An encoder's code disc must turn with a motor shaft at 6,000 rpm without slip or wobble; the hub between them is wanted. Distances run from the shaft's 6 mm shoulder toward its end.
- Shaft end: 3.98 mm across, 6.2 mm long, with a flat 0.4 mm deep over the last 4 mm
- Disc: 9 mm bore, 25.4 mm outside, 0.2 mm thick; its middle belongs at 1.4 mm
- A reader reaches over the disc's edge to 8.8 mm from the axis
- The hub is fixed after the shaft is in place; a tool can reach it only from the side, through a 12 mm hole centred 4.5 mm back
- Up to 85 °C, clean and dry
- 800 a year

Run-out matters most, because the disc is read near its edge. The hub is turned from 6061-T6, with bore, spigot and disc face true to each other. It stands on the shaft's shoulder, so its height needs no setting.

A spigot of 8.94 mm, 1.5 mm long, centres the disc with room for adhesive. The disc lies against the 12 mm body behind it, which puts its middle at 1.5 − 0.1 = 1.4 mm. The body's 6 mm radius clears the reader by 2.8 mm.

The 4 mm bore has only 0.02 mm of play on the shaft. An M3 set screw, 4.0 mm from the shoulder, presses on the flat and falls within the side hole for the key. From the flat to the hub's skin is 4.4 mm, so a 4 mm screw stays below the surface and adds little imbalance. The whole hub is 6.5 mm long.

The model, in CadQuery:

```python
"""Disc hub."""

import cadquery as cq

BOND = 0.06
BREAK = 0.3
M3 = 3
FRONT_L, BAND_L, REAR_L = 22, 18, 23
REAR_AT = FRONT_L + BAND_L
MOTOR_AT = REAR_AT + REAR_L
TUBE_L = 71
SHIELD_L = 10
TUBE_GAP = 0.2
GASKET_SQUEEZED = 0.8
TUBE_AT = MOTOR_AT + TUBE_GAP
SHIELD_FACE_AT = TUBE_AT + TUBE_L + SHIELD_L
HOUSING_AT = SHIELD_FACE_AT + GASKET_SQUEEZED
FLOOR = 5
FLOOR_AT = HOUSING_AT + FLOOR
CODE_DISC = (9, 25.4, 0.2)
TRACK_HIGH = 4.4
HUB_D = 12
HUB_SEAT_D = 4
HUB_L = 6.5
HUB_SPIGOT_L = 1.5
CODE_DISC_AT = FLOOR_AT + TRACK_HIGH - CODE_DISC[2] / 2
HUB_AT = CODE_DISC_AT + CODE_DISC[2] - HUB_SPIGOT_L  # the hub stands on a shoulder of the shaft
SET_SCREW_AT = HUB_AT + (HUB_SPIGOT_L + HUB_L) / 2


def stepped(steps, inward):
    """The line (diameter, z) of turned steps, each (diameter, length, chamfer at its front, chamfer at its rear)."""
    line, z = [], 0
    for d, length, front, rear in steps:
        line += [(d - 2 * inward * front, z), (d, z + front)] if front else [(d, z)]
        z += length
        line += [(d, z - rear), (d - 2 * inward * rear, z)] if rear else [(d, z)]
    return line


def outside(*steps):
    return stepped(steps, 1)


def inside(*steps):
    return stepped(steps, -1)


def half_section(outer, inner):
    return cq.Workplane("XZ").polyline([(d / 2, z) for d, z in outer + inner[::-1]]).close()


HUB_OUT = outside((CODE_DISC[0] - BOND, HUB_SPIGOT_L, BREAK, 0), (HUB_D, HUB_L - HUB_SPIGOT_L, 0, BREAK))
HUB_IN = inside((HUB_SEAT_D, HUB_L, BREAK, BREAK))

set_screw_hole = (
    cq.Workplane("YZ", origin=(0, 0, SET_SCREW_AT - HUB_AT))
    .circle(M3 / 2)
    .extrude(HUB_D / 2)
)

hub = half_section(HUB_OUT, HUB_IN).revolve(360, (0, 0), (0, 1)).cut(set_screw_hole)

result = hub
```
